Ultrasonic sensors look out from a delivery robot, just below a frame rail. Each needs a holder. The datum is the sensor's centre, y upward.

- The rail is 30 mm slotted profile, centred at y = 25, with an 8.2 mm slot along its middle. The holder lies on its outer face; nothing else supports it.
- The sensor is 30 × 19 mm and 14 mm deep. Its two ears are 3 mm thick and 8 mm high, with 3.4 mm holes 42 mm apart.
- The lead leaves the middle of the sensor's back, straight inward. Its plug needs a 12 mm opening.
- Passers-by knock the sensor with up to 100 N, and it must keep its aim.
- The sensor is changed from outside with a hex key.
- Indoor use; the holder is in plain view.
- Sixteen a year.

A flat plate does the whole job, so it is laser-cut from 3 mm 5052 aluminium, tapped and anodised black, with no bend to upset the sensor's aim.

It hangs from the rail by two M4 screws into slot nuts, 64 mm apart at y = 25. Below the screws it narrows from 78 to 52 mm, just wider than the sensor's ears, and ends 13 mm under the sensor's centre. All corners are rounded to 4 mm.

A 100 N knock acts 10 mm below the rail's lower edge: 1 N m on a section about 60 mm wide and 3 mm thick, or 11 MPa.

The ears' M3 screws go straight into tapped holes 42 mm apart. Three millimetres gives six turns of thread, so no nuts are needed behind. A 12 mm hole in the middle passes the lead and its plug.

CAD program (FreeCAD, mm):

```python
"""Sensor plate. The origin is the middle of the sensor."""

import FreeCAD as App
import Part
from FreeCAD import Vector

PROFILE = 30
HALF = PROFILE / 2
BAY_H = 200
FRAME_Z = 200  # floor to the underside of the frame
LOW_Z = FRAME_Z + HALF
MID_Z = LOW_Z + BAY_H + PROFILE
GROMMET_HOLE = 12
CLEARANCE = {3: 3.4, 4: 4.5, 5: 5.5, 6: 6.6}
SONAR_Z = 420
SONAR_EARS = 42
PLATE_T, PLATE_PITCH, PLATE_TOP, PLATE_FOOT, PLATE_BELOW, PLATE_ABOVE = 3, 64, 78, 52, 13, 7

rail = MID_Z - SONAR_Z
plan = [
    Vector(-PLATE_FOOT / 2, -PLATE_BELOW, 0),
    Vector(PLATE_FOOT / 2, -PLATE_BELOW, 0),
    Vector(PLATE_FOOT / 2, 6, 0),
    Vector(PLATE_TOP / 2, rail - PLATE_ABOVE, 0),
    Vector(PLATE_TOP / 2, rail + PLATE_ABOVE, 0),
    Vector(-PLATE_TOP / 2, rail + PLATE_ABOVE, 0),
    Vector(-PLATE_TOP / 2, rail - PLATE_ABOVE, 0),
    Vector(-PLATE_FOOT / 2, 6, 0),
]
plate = Part.Face(Part.makePolygon(plan + [plan[0]])).extrude(Vector(0, 0, PLATE_T))
corners = [e for e in plate.Edges if abs(e.CenterOfMass.z - PLATE_T / 2) < 1e-6]
plate = plate.makeFillet(4, corners)

holes = [Part.makeCylinder(GROMMET_HOLE / 2, PLATE_T + 2, Vector(0, 0, -1))]
for x in (-PLATE_PITCH / 2, PLATE_PITCH / 2):
    holes.append(Part.makeCylinder(CLEARANCE[4] / 2, PLATE_T + 2, Vector(x, rail, -1)))
for x in (-SONAR_EARS / 2, SONAR_EARS / 2):
    holes.append(Part.makeCylinder(1.5, PLATE_T + 2, Vector(x, 0, -1)))

result = plate.cut(holes)
Part.show(result)
```
